The handle of a small valve is a rod that slides across a hub: pull to unlock, swing, release to lock. Measure from the stem's axis, with the ball on the minus side.

- Hub: a 10 mm guide from -11.5 to -5.5, then a 14 mm bore open to the plus side.
- Spring in that bore: 13.6 mm outside, 11.4 inside, standing on the floor at -5.5. It needs 10.5 mm at rest and at least 6 when pulled.
- Fixed sleeve round the hub: inside radius 11.6, wall 3.4, with 6.8 mm lock holes 45 degrees apart. On the ball's side it is cut away, so that the rod can pass and swing through 90 degrees.
- Ball knob: centre at -116. The face of its M8 thread is at -103.5, and the thread is 14 mm deep.

A pull of 3.5 mm must free the lock, and the rod must then stop. Worst load is 112 N sideways at the ball while locked. It runs greased, indoors. We make 3,000 a year.

All the features are round and on one axis, so this is a turned piece. In 304, like its guide, it depends on the grease to avoid galling.

The shank is 9.9 mm. With 112 N at the ball it bends most in the guide: 112 x 108 mm gives about 127 MPa.

In the hub the rod grows to 10.8 mm, which still passes inside the spring but not through the guide. That step ends at -2, so it meets the floor after 3.5 mm, with 7 mm left for the spring. A 13.9 mm collar from 5 to 9 takes the spring and is the second bearing.

The tip is 6.2 mm and reaches 14, about 2.4 mm into the lock hole. Pulled, it clears the sleeve by 0.8 mm. Behind it a 9.4 mm shoulder rests on the sleeve's wall either side of the hole, so the spring cannot push the rod further.

The other end has a 12 mm M8 spigot with a thread relief, so the knob tightens against the shank's shoulder.

The model, in CadQuery:

```python
"""Pull rod."""

import math
import cadquery as cq

EDGE = 0.3
SLEEVE_BORE = 23.2
CAVITY_D, CAVITY_FLOOR = 14, -5.5
GUIDE_D, ROD_PLAY = 10, 0.1
ROD_D, COLLAR_D = GUIDE_D - ROD_PLAY, CAVITY_D - ROD_PLAY
TIP_D, TIP_END, TIP_CHAMFER = 6.2, 14, 0.5
COLLAR_FRONT, COLLAR_T, STEP_D, PULL = 9, 4, 10.8, 3.5
STOP_D = 9.4  # lands on the sleeve's wall around a lock hole
THREAD_D = 8
THREAD_L = 12
RELIEF_D, RELIEF_L, THREAD_CHAMFER = 6.2, 2.5, 0.9
STOP_FRONT = math.sqrt(SLEEVE_BORE**2 - (STOP_D - 2 * EDGE)**2) / 2
COLLAR_BACK = COLLAR_FRONT - COLLAR_T
STEP_END = CAVITY_FLOOR + PULL
LEVER = 116
INSERT_TOP = 12.5
ROD_SHOULDER = INSERT_TOP - LEVER
ROD_END = ROD_SHOULDER - THREAD_L

section = [
    (ROD_END, 0),
    (ROD_END, THREAD_D / 2 - THREAD_CHAMFER),
    (ROD_END + THREAD_CHAMFER, THREAD_D / 2),
    (ROD_SHOULDER - RELIEF_L, THREAD_D / 2),
    (ROD_SHOULDER - RELIEF_L, RELIEF_D / 2),
    (ROD_SHOULDER, RELIEF_D / 2),
    (ROD_SHOULDER, ROD_D / 2),
    (STEP_END, ROD_D / 2),
    (STEP_END, STEP_D / 2),
    (COLLAR_BACK, STEP_D / 2),
    (COLLAR_BACK, COLLAR_D / 2 - EDGE),
    (COLLAR_BACK + EDGE, COLLAR_D / 2),
    (COLLAR_FRONT - EDGE, COLLAR_D / 2),
    (COLLAR_FRONT, COLLAR_D / 2 - EDGE),
    (COLLAR_FRONT, STOP_D / 2),
    (STOP_FRONT - EDGE, STOP_D / 2),
    (STOP_FRONT, STOP_D / 2 - EDGE),
    (STOP_FRONT, TIP_D / 2),
    (TIP_END - TIP_CHAMFER, TIP_D / 2),
    (TIP_END, TIP_D / 2 - TIP_CHAMFER),
    (TIP_END, 0),
]
rod = cq.Workplane("XY").polyline(section).close().revolve(360, (0, 0, 0), (1, 0, 0))

result = rod
```
